The leg carries the zero end of a six-foot folding rule, so joiners butt it against work all day and take their finest readings from it: sixteenths of an inch over the foot on the upper face, eighths on the lower. From the zero face, a metal channel 0.61 mm thick, 20.2 mm wide and 4.48 mm over its cheeks wraps the end for 7 mm, with 0.5 mm inside bends and two 1.4 mm rivets at 4 mm, 3.2 mm either side of the middle. A hinge axis crosses at 304.8 mm, 2.34 mm below mid-thickness, with a 4.5 mm barrel and three 0.76 mm plates, on the leg's middle and 5.22 mm to each side, which reach 17 mm in and are held by 2 mm pins at mid-thickness, 6.5 and 13.5 mm from the axis; it slips at up to 0.5 N m; 5,000 legs a year.

Zero is the channel's outer face, not the wood. The maple therefore begins 0.61 mm in, as a tenon 3.26 mm thick that fills the channel and leaves its cheeks flush with the 4.48 mm leg. The tenon's front corners are chamfered 0.35 mm to make room for the bends, and the wood gives the last 0.02 mm.

At the other end, the wood stops in the plane of the hinge axis, where it butts the next leg. A 5.2 mm hollow in the lower face clears the barrel, three 0.85 mm saw slots run 17.5 mm deep, and the pin holes are reamed 1.98 mm together with the plates.

The lines are 0.3 mm vees, longer at each eighth, quarter, half and inch, with four shallower gauge lines along the leg. The scale falls short of the request in two places. Sixteenths stop at 11 in and eighths carry on over the hinge, and the first 7 mm has no lines because the channel covers it. To meet the request, FINE_INCHES must become 12; the added 4 mm lines end short of the outer saw slot. The channel must also be scribed with the lines up to 1/4 in, measured from its outer face: sixteenths on the upper cheek, eighths on the lower.

CAD program (CadQuery, mm):

```python
"""First leg."""

from math import gcd, radians, tan
import cadquery as cq

INCH = 25.4
NEAR = -1
LEG_L, LEG_W, LEG_T = 12 * INCH, 20.2, 4.48
FOLD_GAP = 0.2  # between folded faces; takes the shellac, the planing tolerance and the swelling
EDGE_BREAK = 0.2
LAYER_PITCH = LEG_T + FOLD_GAP
SIXTEENTH = INCH / 16
TICK_L = {1: 4, 2: 5, 4: 7, 8: 9.5, 16: 17.5}  # by the sixteenths in the division
GAUGE_LINES = (TICK_L[2], TICK_L[4], 16.6, TICK_L[16])
FINE_INCHES = 11  # the upper face has sixteenths so far; the lower has eighths throughout
TICK_DEPTH, GAUGE_DEPTH, VEE_ANGLE = 0.3, 0.15, 60
HOLLOW_D = 5.2
EYE_OFFSET = LAYER_PITCH / 2  # from a leg's middle plane to the pivot
PLATE_T = 0.76
THICK_PLATE_T = 0.91  # the next leg's two plates are as strong as this leg's three
SPACER_L = 3.55
PLATE_PITCH = SPACER_L + PLATE_T + THICK_PLATE_T
THICK_PLATE_Y = SPACER_L + (PLATE_T + THICK_PLATE_T) / 2
THREE_PLATES = (-PLATE_PITCH, 0, PLATE_PITCH)  # in this leg
TWO_PLATES = (-THICK_PLATE_Y, THICK_PLATE_Y)  # in the next leg
SLOT_W = {THREE_PLATES: 0.85, TWO_PLATES: 1}  # stock saws; the play takes up the scatter of the barrel's stack
SLOT_L = 17.5  # past the plates, so that the leg ends butt before a plate bottoms
PIN_X = (6.5, 13.5)
PIN_HOLE = 1.98  # H7: a light press fit in the plates, and no more than the wood springs back from
TIP_L = 7
TIP_T = 0.61
TENON_CHAMFER = 0.35
TIP_RIVETS = [(4, -3.2), (4, 3.2)]
TIP_RIVET_D = 1.4


def divisions(length, fine_inches=0):
    """Place and length of each tick: sixteenths over fine_inches, then eighths."""
    return [(n * SIXTEENTH, TICK_L[gcd(n, 16)]) for n in range(1, round(length / SIXTEENTH))
            if n % 2 == 0 or n < 16 * fine_inches]


def vee(depth, length):
    """A scribed line along +x in the face z = 0."""
    half = depth * tan(radians(VEE_ANGLE / 2))
    return cq.Workplane("YZ").polyline([(0, -depth), (half, 0), (-half, 0)]).close().extrude(length).val()


def tick(x, length, side, edge, z):
    """A tick that runs in from the divided edge, in the upper (z > 0) or lower face."""
    plane = cq.Plane(origin=(x, side * edge, z), xDir=(0, -side, 0), normal=(0, 0, z))
    return vee(TICK_DEPTH, length).moved(cq.Location(plane))


def slat(side, fine_inches=0):
    """A leg from x = 0, centred in width and thickness, divided on both faces."""
    leg = cq.Workplane("YZ").rect(LEG_W, LEG_T).extrude(LEG_L).edges("|X").chamfer(EDGE_BREAK)
    for z, fine in ((LEG_T / 2, fine_inches), (-LEG_T / 2, 0)):
        planes = [cq.Plane(origin=(0, side * (LEG_W / 2 - y), z), xDir=(1, 0, 0), normal=(0, 0, z))
                  for y in GAUGE_LINES]
        lines = [vee(GAUGE_DEPTH, LEG_L).moved(cq.Location(plane)) for plane in planes]
        ticks = [tick(x, length, side, LEG_W / 2, z) for x, length in divisions(LEG_L, fine)]
        leg = leg.cut(cq.Compound.makeCompound(lines)).cut(cq.Compound.makeCompound(ticks))
    return leg


def knuckle_seat(x, up, slots):
    """What a knuckle takes out of the leg's end at x: hollow in the face up, slots and pin holes."""
    inward = 1 if x == 0 else -1
    hollow = (
        cq.Workplane("XZ", origin=(x, 0, up * EYE_OFFSET))
        .circle(HOLLOW_D / 2)
        .extrude(LEG_W / 2, both=True)
    )
    saw_cuts = (
        cq.Workplane("XY")
        .pushPoints([(x + inward * SLOT_L / 2, y) for y in slots])
        .box(SLOT_L, SLOT_W[slots], LEG_T)
    )
    pin_holes = (
        cq.Workplane("XZ")
        .pushPoints([(x + inward * pin, 0) for pin in PIN_X])
        .circle(PIN_HOLE / 2)
        .extrude(LEG_W / 2, both=True)
    )
    return hollow.union(saw_cuts).union(pin_holes)


side = NEAR
fine_inches = FINE_INCHES

# rebates for the tip, round a tenon
tenon = (
    cq.Workplane("XY")
    .box(TIP_L, LEG_W, LEG_T - 2 * TIP_T, centered=(False, True, True))
    .edges("|Y and <X")
    .chamfer(TENON_CHAMFER)
    .translate((TIP_T, 0, 0))
)
rebates = cq.Workplane("XY").box(TIP_L, LEG_W, LEG_T, centered=(False, True, True)).cut(tenon)

rivet_holes = (
    cq.Workplane("XY")
    .pushPoints(TIP_RIVETS)
    .circle(TIP_RIVET_D / 2)
    .extrude(LEG_T, both=True)
)

leg = (
    slat(side, fine_inches)
    .cut(knuckle_seat(LEG_L, -1, THREE_PLATES))
    .cut(rebates)
    .cut(rivet_holes)
)

result = leg
```
